Behind the front panel of a robot's cabinet, a vertical member must support the lower edge of a control box when someone strikes its emergency stop. It stands between two horizontal rails, 20 mm deep and slotted for M5 nuts, whose facing sides are 690 mm apart; its front must lie flush with theirs. Measured from the lower rail's top, one M5 screw of the box arrives from the front at 518 mm, and the worst blow puts 250 N on the member there. It works indoors, and one is needed a year.

The member is a beam supported at both ends, with a screw at one height and brackets at its ends. I use 20 x 40 aluminium profile in 6063-T6, sawn square to 690 mm. The 20 mm side matches the rails' depth, so the panel lies flat across all three. The 40 mm face lies behind the panel and gives the box's edge a wide support.

Slots with 6.2 mm mouths run the full length on every side. The box's nut slides to its height, and the end brackets need no drilled holes.

Bending acts across the shallow 20 mm direction. The moment is 250 x 518 x 172 / 690 = 32 N m. With a section modulus of about 1,280 mm³ that gives 25 MPa, low for this alloy. The middle void and the two 4.2 mm cores save weight.

The part in CadQuery (millimetres):

```python
"""Upright."""

import cadquery as cq

CELL, PROFILE_R, PROFILE_BORE, PROFILE_WALL = 20, 1.5, 4.2, 1.6
SLOT_OPEN, SLOT_LIP, SLOT_WIDE, SLOT_SIDE, SLOT_DEEP = 6.2, 1.6, 11, 3.3, 6.1
POST_L = 1500
CASTOR_H = 70
FOOT_T = 6
BASE_Z = CASTOR_H + FOOT_T
LOW_RAIL_Z = BASE_Z + CELL
MID_RAIL_Z = BASE_Z + POST_L / 2
UPRIGHT_L = MID_RAIL_Z - LOW_RAIL_Z - 2 * CELL  # takes the blow on the emergency stop


def profile_section():
    """Outline, middle void and core holes of the 20 x 40 profile."""
    h, floor = CELL / 2, SLOT_WIDE / 2 - (SLOT_DEEP - SLOT_SIDE)
    flank = [(SLOT_OPEN / 2, h), (SLOT_OPEN / 2, h - SLOT_LIP), (SLOT_WIDE / 2, h - SLOT_LIP), (SLOT_WIDE / 2, h - SLOT_SIDE), (floor, h - SLOT_DEEP)]
    slot = flank + [(-x, y) for x, y in reversed(flank)]
    right = [(y, h - x) for x, y in slot]
    end = right + [(h, CELL)] + [(x, y + h) for x, y in slot] + [(-h, CELL)] + [(-x, y) for x, y in reversed(right)]
    waist = h - SLOT_WIDE / 2 - PROFILE_WALL
    quarter = [(h - PROFILE_WALL, waist), (floor + SLOT_DEEP - waist, waist), (floor, SLOT_DEEP)]
    void = quarter + [(-x, y) for x, y in reversed(quarter)]
    both = lambda half: half + [(-x, -y) for x, y in half]
    return both(end), both(void), [(0, -h), (0, h)]


length = UPRIGHT_L

rim, void, cores = profile_section()
profile = (
    cq.Workplane("XY")
    .polyline(rim)
    .close()
    .extrude(length)
    .edges("|Z and (<X or >X) and (<Y or >Y)")
    .fillet(PROFILE_R)
)
profile = profile.cut(cq.Workplane("XY").polyline(void).close().extrude(length))
profile = profile.cut(cq.Workplane("XY").pushPoints(cores).circle(PROFILE_BORE / 2).extrude(length))

result = profile
```
